We need 1,200 end caps a year for the housing tube of an electric screwdriver spindle, 33 mm outside and 30.2 mm inside, with two opposite countersunk holes for M2 × 6 screws 4.8 mm ahead of its end. The cap carries a GX16 socket on the tube's axis: a 19 mm flange inside, then an M16 barrel with two flats 14.8 mm apart and 10.5 mm long, of which the nut takes 2.5 mm and the cable's plug 5 mm. The socket's leads are already plugged in when the cap is fitted and must not be twisted, an earth terminal 5 mm across needs an M2.5 screw inside, and people lean on the cap with 100 N from the side.

Twisted leads rule out a cap that screws in, so this one is pushed in straight. It is turned from aluminium 6061-T6. A spigot of 30.1 mm, 7.8 mm long, takes the side load in the tube's bore, and the two M2 screws keep it from coming out or turning. A lip of 1.2 mm closes the tube flush at 33 mm.

The barrel leaves 3 mm for the wall between flange and nut; I make it 2.5 mm. The hole is 16.2 mm with flats 14.9 mm apart, so the socket can't turn when the plug's ring is tightened. A 19.6 mm recess takes its flange.

That leaves a rim 5.25 mm thick. The M2 threads go through it, and the screws end 0.7 mm short of the recess. The M2.5 earth hole stands in the rim's inner face, 11.9 mm from the axis and 5 mm deep. The cap is anodised, with the earth seat and the M2 and M2.5 threads masked so that they stay bare: the earth runs from the terminal through the cap and its two M2 screws into the tube's countersinks, which are bare too.

The model, in CadQuery:

```python
"""Rear cap. z = 0 is its inner face and z points out of the tube, whose end lies at z = 7.8. REAR_Z, CAP_Z and CAP_SCREW_Z are distances from the tip of the screwdriver's bit."""

import math
import cadquery as cq

CHAMFER = 0.3
FINE_LEAD = 0.5
TUBE_D, TUBE_BORE = 33, 30.2
REAR_Z = 286
CAP_L, CAP_LIP, CAP_WALL, CAP_RECESS = 9, 1.2, 2.5, 19.6  # the cap is pushed in straight, so that it can't wind up the leads
CAP_Z = REAR_Z - CAP_L
CAP_SCREW_D = 2
CAP_SCREW_Z = CAP_Z + 3
SOCKET_D = 16
SOCKET_AF, SOCKET_PLAY = 14.8, 0.1  # two flats key the socket in the cap
LUG_R, LUG_ANGLE, LUG_TAP_L = 11.9, 270, 5  # earth screw in the cap's inner face
MOTOR_SCREW_D = 2.5


def polar(radius, angle):
    return radius * math.cos(math.radians(angle)), radius * math.sin(math.radians(angle))


def two_flats(d, across):
    """The sketch of the socket's barrel, or of its hole."""
    return cq.Sketch().circle(d / 2).rect(2 * d, across, mode="i")


plug = (
    cq.Workplane("XY")
    .circle((TUBE_BORE - 0.1) / 2)
    .extrude(CAP_L - CAP_LIP)
    .faces("<Z")
    .edges()
    .chamfer(FINE_LEAD)
)
lip = (
    cq.Workplane("XY", origin=(0, 0, CAP_L - CAP_LIP))
    .circle(TUBE_D / 2)
    .extrude(CAP_LIP)
    .edges("%CIRCLE")
    .chamfer(CHAMFER)
)
recess = cq.Workplane("XY").circle(CAP_RECESS / 2).extrude(CAP_L - CAP_WALL)
socket_hole = (
    cq.Workplane("XY")
    .placeSketch(two_flats(SOCKET_D + 2 * SOCKET_PLAY, SOCKET_AF + SOCKET_PLAY))
    .extrude(CAP_L)
)
screw_holes = (
    cq.Workplane("YZ")
    .center(0, CAP_SCREW_Z - CAP_Z)
    .circle(CAP_SCREW_D / 2)
    .extrude(TUBE_D / 2, both=True)
)
lug_hole = (
    cq.Workplane("XY")
    .center(*polar(LUG_R, LUG_ANGLE))
    .circle(MOTOR_SCREW_D / 2)
    .extrude(LUG_TAP_L)
)

cap = (
    plug.union(lip)
    .cut(recess)
    .faces("<Z")
    .edges(cq.selectors.RadiusNthSelector(0))
    .chamfer(CHAMFER)
    .cut(socket_hole)
    .cut(screw_holes)
    .cut(lug_hole)
)

result = cap
```
